- Keeps a polymer spherical plain bearing in its seat beside a boat's paddle wheel.
- The bearing's outer race is 35 mm across and 12 mm wide, in a seat 12.2 mm deep that is open on one side. Datum: the bearing's axis.
- The ball is 29 mm in diameter and 16 mm wide, stands 2 mm out of the race on each side, and must be free to tilt. A 20 mm shaft runs through it.
- The surrounding plate is 76 mm wide and reaches 40 mm above and 43 mm below the axis. It has M6 threads 27 mm either side of the axis, level with it.
- In cold water the polymer shrinks and its press fit can't be relied on. End load is only the friction of a sliding shaft.
- 80 a year.

The race must not walk out when its fit goes slack, yet the ball has to stay free. So the bore is 31 mm: it covers the outer 2 mm of the race all round, while the ball is only about 26 mm across where it leaves the race.

The load is small, so 3 mm of 5052-H32 sheet is ample. This alloy stands up well to water without a coating. Laser cutting gives the outline and all holes in one pass, with no bends.

The shape is a 46 mm disc drawn out to two ears of 10 mm radius, 74 mm overall, which stays within the plate. The ears carry 6.6 mm holes at ±27 mm for M6 screws, with 6.7 mm of metal outside each. The seat is 0.2 mm deeper than the race, so the screws pull the retainer flat on the plate and don't squeeze the polymer.

The model, in build123d:

```python
"""Bearing retainer."""

from build123d import *

PORT, STARBOARD = SIDES = (-1, 1)
M6_CLEAR = 6.6
SHOULDER_D = 31
RETAINER_T, RETAINER_R, RETAINER_EAR_R, RETAINER_SCREW_X = 3, 23, 10, 27  # it shuts the race in against the shoulder, however cold the water
RETAINER_HOLES = [(x * RETAINER_SCREW_X, 0) for x in SIDES]

with BuildPart() as piece:
    with BuildSketch():
        with BuildLine():
            CenterArc((0, 0), RETAINER_R, 0, 360)
            for spot in RETAINER_HOLES:
                CenterArc(spot, RETAINER_EAR_R, 0, 360)
        make_hull()
        Circle(SHOULDER_D / 2, mode=Mode.SUBTRACT)
        with Locations(*RETAINER_HOLES):
            Circle(M6_CLEAR / 2, mode=Mode.SUBTRACT)
    extrude(amount=RETAINER_T)

result = piece.part
```
